- Carries one line of an RJ45 plug from the jack's spring to an insulated core, joined without solder or stripping.
- Four in each plug, eight in each cord: 4,000,000 a year.
- Positions in mm, x back from the plug's front and z up from its latch face.
- Jack spring: bears on the top edge at z 6.02, from x 0.45 to 4.95, for 750 matings.
- Core: 0.95 thick, strands 0.48 across, lying along x with its centre at z 3.65 on a firm trough.
- Plastic body: a slot 0.33 wide from x 3.45 to 4.85, open down to the core, and a seat of the same width at z 5.49, from x 0 to 5.
- It must stay put twice: first standing 1.1 high, clear of the core, then pressed home.
- Rated 1.5 A, used at 0.5 A and 57 V, in dry air up to 50 °C.

A flat blade does the whole job, so I stamp it from 0.35 mm phosphor bronze and plate it with gold over nickel for the matings. In a 0.33 mm slot, its faces are gripped.

The shank is 1.4 mm wide and ends in two 0.55 mm tines. Their points stop at z 3.15, 0.5 mm below the core's centre, so they pass right through strands of 0.24 mm radius. Two pairs of barbs stand 0.1 mm proud, sloped below and square above: they slide in and resist coming out. The lower pair holds the blade while it stands high.

The head reaches 3 mm ahead of the shank, unsupported until it is seated. At 0.53 mm deep, 1 N on its front gives 3 / (0.35 x 0.53² / 6) = 183 MPa; half the depth would give four times that. Its top corners have 0.25 mm radii for the jack's spring. A 0.6 mm hole pierces the blade above the tines.

The model, in CadQuery:

```python
"""Short contact."""

import cadquery as cq

CONTACT_TOP = 6.02
GROOVE_Z = 5.73
ROWS = (3.65, 2.75)  # odd cores lie high and even cores low, against crosstalk
CONTACT_T, HEAD_X, HEAD_L, HEAD_R = 0.35, 0.45, 4.5, 0.25
HEAD_Z = (5.49, GROOVE_Z)  # a short contact's head reaches far ahead of its shank, so it is deeper and lies in a seat
SHANK_X, SHANK_L = (4.15, 2.2), 1.4  # narrow two-tined shanks, odd behind even, keep the walls between the slots thick
BARB, BARB_L, EYE_D, EYE_Z = 0.1, 0.4, 0.6, 5.3
BARB_Z = ((5.1, 4.3), (5.3, 4.5))  # until the crimp, the lower barbs hold a blade 1.1 higher, clear of its core
TINE_W, TINE_L, POINT_L, PIERCE = 0.55, 1.1, 0.7, 0.5  # the points go right through the strands once the ram has seated core and load bar


def contact_outline(row):
    """A contact as (x, z): the head, then the shank with two barbs and a tine on each side."""
    tip, edge, seat = ROWS[row] - PIERCE, SHANK_L / 2, HEAD_Z[row]
    barbs = [point for z in BARB_Z[row] for point in ((edge, z), (edge + BARB, z), (edge, z - BARB_L))]
    half = [(edge, seat), *barbs, (edge, tip + POINT_L), (edge - TINE_W / 2, tip), (edge - TINE_W, tip + POINT_L), (edge - TINE_W, tip + TINE_L)]
    head = [(HEAD_X, seat), (HEAD_X, CONTACT_TOP), (HEAD_X + HEAD_L, CONTACT_TOP), (HEAD_X + HEAD_L, seat)]
    return head + [(SHANK_X[row] + x, z) for x, z in half] + [(SHANK_X[row] - x, z) for x, z in half[::-1]]


def contact(row):
    return (
        cq.Workplane("XZ")
        .workplane(offset=-CONTACT_T / 2)
        .polyline(contact_outline(row))
        .close()
        .moveTo(SHANK_X[row], EYE_Z)
        .circle(EYE_D / 2)
        .extrude(CONTACT_T)
        .edges("|Y")
        .edges(">Z")
        .fillet(HEAD_R)
    )


result = contact(0)
```
